Film-forming plates and part of a conveyor rest on a cross tube that a film web passes closely. A post stands clear of the film and carries the cross tube through a short horizontal arm.

- Foot: on top of an 80 mm wide steel tube, 160 mm above the floor.
- Head: under the arm, a 50 x 50 mm steel tube, whose underside is 935 mm above the floor.
- Load: 1 kN downward, 180 mm to one side of the post's axis.
- The forming edges should sink less than 1 mm through bending of the post. They turn with the cross tube and reach 1,130 mm from the post's axis, on the side of the load.
- Film and rollers run 70 mm from the post's axis, on the side of the load.
- Permanent joints at both ends; dry hall.
- 40 a year.

Bending governs here, because the load stands 180 mm off the axis: 1,000 N x 180 mm = 180 N m over the whole height. Square tube of 80 x 80 x 4 mm in S235 carries this at about 6.5 MPa.

Stiffness decides the size. The head turns by 180,000 x 767 / (210,000 x 1,110,000) = 0.00059 rad, which lowers the load point by 0.1 mm. The far ends of the forming edges sink more: 0.00059 x 1,130 = 0.7 mm, within the limit of 1 mm.

A 50 x 50 x 3 tube, as wide as the arm, would be strong enough at 23 MPa, and its load point would sink only 0.6 mm. But its head would turn by 0.00341 rad, and the far ends of the edges would sink 0.00341 x 1,130 = 3.9 mm, which misses the limit by 2.9 mm.

The tube's foot is flush with the sides of the 80 mm tube below: fillet welds run across that tube, and groove welds fill the gaps over its rounded edges. On its head an 8 mm plate, 90 x 90 mm, carries the narrower arm; it stands out 5 mm all round, which leaves room for a fillet weld under it. The tube's face stays 30 mm from the film, the plate's edge 25 mm. The tube is a plain 767 mm length with square saw cuts and no holes; with its plate the post is 775 mm high.

CAD program (FreeCAD, mm):

```python
"""Wing post. It stands along z; its foot is z = 0, 160 mm above the floor."""

import FreeCAD as App
import Part
from FreeCAD import Vector


class Stock:
    def __init__(self, w, h, wall=0):
        self.w, self.h, self.wall = w, h, wall


DECK_Z = 1140
BASE_Z = 100
TUBE_50 = Stock(50, 50, 3)
TUBE_80X60 = Stock(80, 60, 2)
WING_POST = Stock(80, 80, 4)  # its stiffness keeps the forming edges level
HEAD_PLATE, HEAD_PLATE_T = Stock(90, 90), 8  # carries the arm, and stands out round the tube for its weld
SHORT_LUG = 88
FORMER_BELT_T = 6
EXIT_BED_Z = DECK_Z - 1 - FORMER_BELT_T
WING_Z = EXIT_BED_Z - SHORT_LUG


def rounded_bar(w, h, r, length):
    """A bar along z, centred on the axis, with its long edges rounded."""
    bar = Part.makeBox(w, h, length, Vector(-w / 2, -h / 2, 0))
    return bar.makeFillet(r, [e for e in bar.Edges if e.BoundBox.ZLength > length / 2])


tube_l = WING_Z - 2 * TUBE_80X60.h - TUBE_50.h - BASE_Z - HEAD_PLATE_T
wall = WING_POST.wall
outer = rounded_bar(WING_POST.w, WING_POST.h, 2 * wall, tube_l)
inner = rounded_bar(WING_POST.w - 2 * wall, WING_POST.h - 2 * wall, wall, tube_l)
tube = outer.cut(inner)
head = Part.makeBox(HEAD_PLATE.w, HEAD_PLATE.h, HEAD_PLATE_T,
                    Vector(-HEAD_PLATE.w / 2, -HEAD_PLATE.h / 2, tube_l))

result = tube.fuse(head).removeSplitter()
Part.show(result)
```
